Crews set the length of a telescopic rail guide arm on site and then lock it. This piece does the locking, from below.

- Arm tube: 40 mm wide, 2 mm wall, with a 14 mm slot along the middle of its underside.
- Inside the tube, behind the slot, lies a block 27 mm wide and 50 mm long, with two M8 threads 26 mm apart in line with the slot.
- The tube's lips are to be squeezed against that block.
- Screws have 14 mm heads. A crew member may tighten each to about 8 kN.
- The arm must not slip under 500 N along its length.
- Nothing may stick out beyond the tube's sides.
- Rain, mud and frequent resetting; 240 a year.

The plate has to bridge the slot and press on the lips where the block backs them, from 7 to 13.5 mm off the middle. Two screws at 8 kN give far more grip than the 500 N asked for, so bending decides the size.

Half a screw's pull, 4 kN, acts about 6.5 mm from the middle of the lip. Per screw that is 26 N m on a 25 mm length, less its 9 mm hole. At 6 mm thickness this gives about 270 MPa. Mild steel would bend and stay bent, so I use S355.

The plate is 50 mm long, like the block, and 38 mm wide, 1 mm inside each side of the tube. Its corners have a 4 mm radius. It is laser cut with both holes, tumbled, and powder coated all over, as no face has to stay bare.

The part in FreeCAD (millimetres):

```python
"""Clamp plate."""

import FreeCAD as App
import Part
from FreeCAD import Vector

CLEARANCE = {3: 3.4, 4: 4.5, 5: 5.5, 6: 6.6, 8: 9, 10: 11, 12: 13.5}
ARM_TUBE = (40, 50, 2, 3)
CLAMP_L = 50
CLAMP_PITCH = 26
CLAMP_PLATE_T = 6

width = ARM_TUBE[0] - 2
plate = Part.makeBox(CLAMP_L, width, CLAMP_PLATE_T, Vector(-CLAMP_L / 2, -width / 2, 0))
corners = [e for e in plate.Edges if e.BoundBox.ZLength > CLAMP_PLATE_T / 2]
plate = plate.makeFillet(4, corners)

holes = [
    Part.makeCylinder(CLEARANCE[8] / 2, CLAMP_PLATE_T + 2, Vector(x, 0, -1))
    for x in (-CLAMP_PITCH / 2, CLAMP_PITCH / 2)
]

result = plate.cut(holes)
Part.show(result)
```
